Each sprung drive wheel of an indoor delivery robot swings on an arm, and this piece hangs the arm's pivot under the floor plate, 6,000 a year. Measured from the midpoint between two M5 nuts in the plate, 24 mm apart fore and aft, the 10 mm pivot pin lies crosswise 35 mm below and 9 mm ahead; on it turns a 22 mm hub, 42 mm long over its plastic bush flanges, through 9 degrees each way and without noticeable side play. The wheel stands 51 mm outboard of the hub's middle and carries 187 N, or about 320 N when someone pushes the robot hard sideways.

The wheel's offset is the load to design for: 320 N × 51 mm = 16.3 N m tries to tilt the hub. A single plate would twist, so the pin is held on both sides by a U folded from 3 mm mild steel. It is 42.6 mm wide inside, which leaves the hub 0.6 mm in all.

The cheeks stand 45.6 mm apart, middle to middle, so the one that is pulled down sees at most 358 N. At the line of screws the base is 44 mm long less two 5.5 mm holes: 358 × 22.8 / (33 × 3² / 6) = 165 MPa against 235. S235 is enough and folds easily.

The cheeks taper towards the pin but keep at least 7 mm of metal round its hole. Two separate bends never leave two holes exactly in line, so the pin holes are reamed together after folding; then the bracket is zinc plated.

The model, in FreeCAD:

```python
"""Pivot bracket. Hangs under the base plate, Z down."""

import math
import FreeCAD as App
import Part
from FreeCAD import Vector

CLEAR = {3: 3.4, 4: 4.5, 5: 5.5, 6: 6.6, 12: 12.5}  # clearance holes
PLATE_T = 3
PLATE_Z = 87  # underside of the base plate, on the castors
PIVOT = (-98, 52)
PIVOT_D = 10
BRACKET_X, BRACKET_HALF, BRACKET_L, BRACKET_PITCH = -89, 21.3, 44, 24
Y = Vector(0, 1, 0)
Z = Vector(0, 0, 1)


def zone(points, y0=-300, y1=300):
    """An outline of the side view, extruded across the robot."""
    outline = [Vector(x, y0, z) for x, z in points]
    return Part.Face(Part.makePolygon(outline + outline[:1])).extrude(Y * (y1 - y0))


def trough(x, y, z, top, r):
    """A block along X, its lower edges rounded by r about (y, z) and (-y, z)."""
    s = r * math.sqrt(0.5)
    a, b = Vector(x, -y - r, top), Vector(x, -y - r, z)
    c, d = Vector(x, -y, z - r), Vector(x, y, z - r)
    e, f = Vector(x, y + r, z), Vector(x, y + r, top)
    curves = [
        Part.LineSegment(a, b),
        Part.Arc(b, Vector(x, -y - s, z - s), c),
        Part.LineSegment(c, d),
        Part.Arc(d, Vector(x, y + s, z - s), e),
        Part.LineSegment(e, f),
        Part.LineSegment(f, a),
    ]
    wire = Part.Wire([curve.toShape() for curve in curves])
    return Part.Face(wire).extrude(Vector(-2 * x, 0, 0))


def folded(x, y, top, thickness, radius):
    """A strip bent to a U, from x to -x, whose sides have their middle at y and -y."""
    bend_y, bend_z = y - thickness / 2 - radius, thickness + radius
    outside = trough(x, bend_y, bend_z, top, radius + thickness)
    return outside.cut(trough(x, bend_y, bend_z, top, radius))


x, y, high, half = PIVOT[0] - BRACKET_X, BRACKET_HALF + PLATE_T / 2, PLATE_Z - PIVOT[1], BRACKET_L / 2
bracket = folded(-half, y, high + 12, PLATE_T, 3)
bracket = bracket.common(zone([(-half, 0), (half, 0), (half, 20), (x + 7, high + 12), (x - 7, high + 12), (-half, high + 6)]))
bracket = bracket.cut(Part.makeCylinder(PIVOT_D / 2, 60, Vector(x, -30, high), Y))
for hole_x in (-BRACKET_PITCH / 2, BRACKET_PITCH / 2):
    bracket = bracket.cut(Part.makeCylinder(CLEAR[5] / 2, PLATE_T + 2, Vector(hole_x, 0, -1), Z))

result = bracket.removeSplitter()
Part.show(result)
```
